Inside a robot's welded forearm, something has to hold the box in shape just before its left side plate bends 20° and its right one 30° to the left. There the sides' inner faces are 134 mm apart, and the top and bottom strips, 5 mm thick, leave about 199.4 mm between them. Each swing bends the forearm sideways, so the plates push across the box at the bend with up to about 5 kN, first one way and then the other, some 1,600 times an hour. The box is closed by welding afterwards, with the right side and the strips reached first and the left side last. One goes into each robot, 300 a year.

A full plate across the box is the simplest way to keep the sides apart and the section square. The push is small: at the middle hole, 5,000 N over (199 − 25) × 5 mm is 6 MPa. Thickness is therefore a matter of welding, and 5 mm S235 matches the strips.

I laser-cut it flat, 198.8 × 134 mm. The height leaves about 0.3 mm at each strip in mid-thickness and about 0.1 mm at the nearer edge, so it goes in without grinding although the strips slope. The width is the sides' full distance, because the plate also sets that distance while the box is tacked. The corners have a 3 mm radius, and there is a 25 mm hole in the middle. The left side goes on last and is plug welded to the plate's edge.

CAD program (CadQuery, mm):

```python
"""Forearm bulkhead."""

import cadquery as cq

FOREARM_HALF = 75
FOREARM_SIDE = 8
FOREARM_SHEET = 5

FOREARM_INNER = FOREARM_HALF - FOREARM_SIDE
height = 198.8
width = 2 * FOREARM_INNER

result = (
    cq.Workplane("XY")
    .box(height, width, FOREARM_SHEET, centered=(True, True, False))
    .edges("|Z")
    .fillet(3)
    .faces(">Z")
    .workplane()
    .hole(25)
)
```
